Background: a work lamp tilts on top of a model dumper's bulkhead, and this part carries it. Heights are from the bulkhead's top.

Requirements:
- The top is 5 wide, with an M1.6 thread in its middle. The screw's head is 3 mm wide and 1.6 high.
- The lamp hangs on a lug 4.6 wide, rounded to 1.8 about an M1.6 cross screw that clamps it.
- The lamp's flat underside lies 1.8 above that screw's axis. On one side a nut plate begins 3.2 from the lug's middle.
- The axis may lie up to 6 high. The lamp must tilt without touching.
- Excavator buckets brush the lamp: 5 N sideways, 6 above the axis.
- Damp sand, scratches.
- Make 300 a year.

A U bent from 0.8 mm stainless 304 grips the lug from both sides and needs no paint, which the clamped joint would scrape off. The sheet fits the 0.9 mm between lug and nut plate.

The cheeks stand 4.6 mm apart and the piece is 4.4 mm wide, within the 5 mm top. With an inner bend radius of 0.8 mm, the floor of the U is flat for 3 mm, just the foot screw's head.

The cross holes lie 4.5 mm up. Sheet, screw head and lug add up to 0.8 + 1.6 + 1.8 = 4.2 mm, so 0.3 mm stays free. Round the holes the cheeks end in a radius of 1.5 mm, 0.3 mm short of the lamp's underside. The M1.6 screw has 0.1 mm of play in the cheeks' 1.8 mm holes and as much in the lug's, so the slackened lamp can sink 0.2 mm, which leaves 0.1 mm free. With a radius of 1.75 mm its underside would meet the cheeks by up to 0.15 mm and rub as it tilts. Between the sunken lug and the foot screw's head 0.3 - 0.2 = 0.1 mm stays free too.

A sideways knock of 5 N acts 6 mm above the holes, where 1.2 mm of each cheek's width remains. The two cheeks together take it with 30 / 0.256 = 117 MPa, which the steel bears well.

The part in build123d (millimetres):

```python
"""Lamp bracket."""

from math import atan2, cos, dist, radians, sin, sqrt, tan
from build123d import *

Y = Vector(0, 1, 0)
Z = Vector(0, 0, 1)
SIDES = (-1, 1)  # left, right
CUT = Mode.SUBTRACT
CLEAR = {1.6: 1.8, 2: 2.2}
DRILL_POINT = 118
BULKHEAD_TOP = 100.5
LAMP_PIVOT_Z = 105
LAMP_LUG = 4.6
LAMP_BRACKET_T = 0.8
LAMP_BRACKET_W = 4.4


def front(y=0):
    """The sketch plane (x, z) at y; it extrudes toward -y."""
    return Plane.XZ.offset(-y)


def polygon(points, plane=Plane.XY):
    """A sketch through (u, v) or (u, v, corner radius)."""
    with BuildSketch(plane) as sketch:
        with BuildLine():
            Polyline(*[p[:2] for p in points], close=True)
        make_face()
        for u, v, r in (p for p in points if len(p) == 3):
            fillet(sketch.vertices().sort_by_distance((u, v, 0))[0], r)
    return sketch.sketch


def tangent(point, centre, r, side):
    """Where a line from the point touches the circle."""
    angle = atan2(point[1] - centre[1], point[0] - centre[0]) + side * atan2(sqrt(dist(point, centre) ** 2 - r * r), r)
    return centre[0] + r * cos(angle), centre[1] + r * sin(angle)


def eared(points, centre, r, plane=Plane.XY):
    """A sketch that runs anticlockwise through the points and closes round a circle."""
    with BuildSketch(plane) as sketch:
        with BuildLine():
            legs = Polyline(tangent(points[0], centre, r, -1), *points, tangent(points[-1], centre, r, 1))
            TangentArc(legs @ 1, legs @ 0, tangent=legs % 1)
        make_face()
    return sketch.sketch


def block(xs, ys, zs, mode=Mode.ADD):
    with Locations((sum(xs) / 2, sum(ys) / 2, sum(zs) / 2)):
        Box(*(abs(b - a) for a, b in (xs, ys, zs)), mode=mode)


def turn(section, plane=Plane.XY, mode=Mode.ADD):
    """Revolves a half section about the plane's normal."""
    points = [(0, section[0][1])] * bool(section[0][0]) + section + [(0, section[-1][1])] * bool(section[-1][0])
    revolve(polygon(points, Plane(plane.origin, plane.x_dir, -plane.y_dir)), Axis(plane.origin, plane.z_dir), mode=mode)


def bore(at, way, steps, point=False):
    """A stepped hole of (diameter, depth), flat or ending in the drill's point."""
    section = [p for (d, z), start in zip(steps, [0] + [z for _, z in steps]) for p in ((d / 2, start), (d / 2, z))]
    tip = [(0, steps[-1][1] + steps[-1][0] / 2 / tan(radians(DRILL_POINT / 2)))] * point
    turn(section + tip, Plane(at, z_dir=way), CUT)


def hole(at, way, d, depth, point=False):
    bore(at, way, [(d, depth)], point)


def channel(width, t, r, height, plane):
    """The section of a sheet bent to a U: its back on v = 0, its legs up to height."""
    out, inner = width / 2, width / 2 - t
    return polygon([(-out, height), (-out, 0, r + t), (out, 0, r + t), (out, height), (inner, height), (inner, t, r), (-inner, t, r), (-inner, height)], plane)


def lamp_cheek(plane=Plane.XY):
    knee, half = 2 * LAMP_BRACKET_T, LAMP_BRACKET_W / 2
    return eared([(-half, knee), (half, knee)], (0, LAMP_PIVOT_Z - BULKHEAD_TOP), 1.5, plane)  # clears the lamp when it sinks by the screw's play


t, width = LAMP_BRACKET_T, LAMP_LUG + 2 * LAMP_BRACKET_T
with BuildPart() as bracket:
    extrude(channel(width, t, t, 3 * t, Plane.YZ), LAMP_BRACKET_W / 2, both=True)
    block((-width, width), (-width, width), (2 * t, 3 * t), CUT)
    for s in SIDES:
        extrude(lamp_cheek(front(s * LAMP_LUG / 2)), t, dir=s * Y)
    hole((0, 0, 0), Z, CLEAR[1.6], t)
    hole((0, -width / 2, LAMP_PIVOT_Z - BULKHEAD_TOP), Y, CLEAR[1.6], width)

result = bracket.part
```
